This is the upper housing of a hydraulic station: its front and two sides. Two people lift it off to reach the pump. Datum: floor level, the front face and the middle.

- It stands on a lower housing 1,100 mm wide and 800 mm deep, whose top edge is at 545 mm. A belt round front and sides rises 45 mm past the joint, with 0.8 mm of play at each side.
- A 16 kg lid is welded in between the sides. From its rear edge, 794 mm behind the front face, it is level at 1,158 mm, then falls at 28 degrees to 968 mm, 6 mm behind the front face.
- The separate back panel has M5 screws 533 mm either side of the middle, at 610 and 1,090 mm.
- Four bought recessed handles, 120 x 45 mm, are to be welded in.
- One M6 earth stud. Under 50 kg with lid and handles.
- Magnetic material is allowed. Five a year.

Steel is allowed here and costs least, so the hood is one 2.28 mm mild-steel sheet, laser-cut and folded into a U. Five a year justify no press tool, and four bends make the front, both sides and a 30 mm return at each rear edge. The returns stiffen the open side and carry the clinch nuts for the back panel.

The flanks' top edges follow the lid, so its top face lies flush with them and the weld runs along a straight, visible line. A lid that ended where the brief has it would leave a slot of 3.7 mm behind the front wall and one of 6 mm before the back panel, and a spill on the slope would run through the front one onto the electrics inside. The lid's designer is therefore asked to make its slope 4 mm longer, and to let its level part reach 3.5 mm further back in front of the returns and 5.5 mm further between them. Between the returns its rear edge is to turn up by 10 mm: the back panel has to come off, so a joint of 0.5 mm stays there, and the raised edge keeps a spill on the level part out of it. The lid's four outer corners are to be rounded to 4 mm, to clear the bends, and it is welded to the front wall and the returns too, with an unbroken seam. Its front edge meets the wall 1.9 mm below the wall's top, in a groove that the weld fills, so the hood's own sheet needs no change. Until the lid has these changes, it must not be welded in. The model below shows only this sheet, without the lid. The lower edge is plain. It drops inside the belt, which locates it at the front and sides without screws; the back panel, screwed to both housings, keeps it from sliding back.

The sheet weighs about 25 kg, and with the lid and handles some 42 kg, or 21 kg for each person. The handle openings lie in pairs on each flank, 340 mm apart and centred on the depth, at a height of 800 mm. Outline and openings are broken by 0.3 mm; the holes for clinched nuts and stud stay square, because these grip the edge.

The model, in CadQuery:

```python
"""Hood. z = 0 is the floor, y = 0 the front face and x = 0 the middle; y runs toward the back."""

import math
import cadquery as cq

SHEET_BREAK = 0.3
STATION_W = 1100
STATION_D = 800
SHEET, BEND_R, RETURN = 2.28, 3, 30
SKIRT_H, HOOD_FRONT, HOOD_H, HOOD_LEDGE, HOOD_SLOPE = 545, 968, 1158, 6, 28
HOOD_RUN = (HOOD_H - HOOD_FRONT) / math.tan(math.radians(HOOD_SLOPE))
BACK_SCREWS = [(s * (STATION_W / 2 - 17), z) for z in (60, 480, 610, 1090) for s in (-1, 1)]
CLINCH_HOLE = 6.4
DOOR_R = 5
GRIP_L = 120
GRIP_W = 45
GRIPS_Y = (230, 570)
GRIP_Z = 800
EARTH_THREAD = 6
EARTH_Y = 700
HOOD_EARTH_Z = 700


def is_bend_line(edge):
    """Whether an edge is one of the upright lines where a flat wall runs into a bend."""
    box = edge.BoundingBox()
    return box.zmin < SKIRT_H + 1 and box.zlen > 1 and abs(edge.Center().x) > STATION_W / 2 - RETURN + 1


def is_cut_edge(edge):
    """The square edges along both faces of a sheet piece. Holes for studs, nuts and fittings come after these are broken, and stay square."""
    return edge.Length() > 2 * SHEET and not is_bend_line(edge)


def wall_block(inset, radius):
    """An upright block with rounded corners, set in from the station's outside."""
    return (
        cq.Workplane("XY", origin=(0, STATION_D / 2, SKIRT_H))
        .rect(STATION_W - 2 * inset, STATION_D - 2 * inset)
        .extrude(HOOD_H - SKIRT_H)
        .edges("|Z")
        .fillet(radius)
    )


# The station's front and sides, open at the back; the front's face is y = 0.
opening = (
    cq.Workplane("XY", origin=(0, STATION_D - 2 * SHEET, SKIRT_H))
    .box(STATION_W - 2 * RETURN, STATION_D, HOOD_H - SKIRT_H, centered=(True, False, False))
)
hood = wall_block(0, BEND_R + SHEET).cut(wall_block(SHEET, BEND_R)).cut(opening)

slope = (
    cq.Workplane("YZ")
    .polyline([(-1, HOOD_FRONT), (HOOD_LEDGE, HOOD_FRONT), (HOOD_LEDGE + HOOD_RUN, HOOD_H), (-1, HOOD_H)])
    .close()
    .extrude(STATION_W, both=True)
)
grips = (
    cq.Workplane("YZ")
    .pushPoints([(y, GRIP_Z) for y in GRIPS_Y])
    .rect(GRIP_L + 0.6, GRIP_W + 0.6)
    .extrude(STATION_W, both=True)
    .edges("|X")
    .fillet(DOOR_R)
)
hood = hood.cut(slope).cut(grips)
hood = hood.edges().filter(is_cut_edge).chamfer(SHEET_BREAK)

back_holes = (
    cq.Workplane("XZ", origin=(0, STATION_D, 0))
    .pushPoints([p for p in BACK_SCREWS if p[1] > SKIRT_H])
    .circle(CLINCH_HOLE / 2)
    .extrude(2 * SHEET)
)
earth_hole = (
    cq.Workplane("YZ", origin=(STATION_W / 2, EARTH_Y, HOOD_EARTH_Z))
    .circle(EARTH_THREAD / 2)
    .extrude(-2 * SHEET)
)

result = hood.cut(back_holes).cut(earth_hole)
```
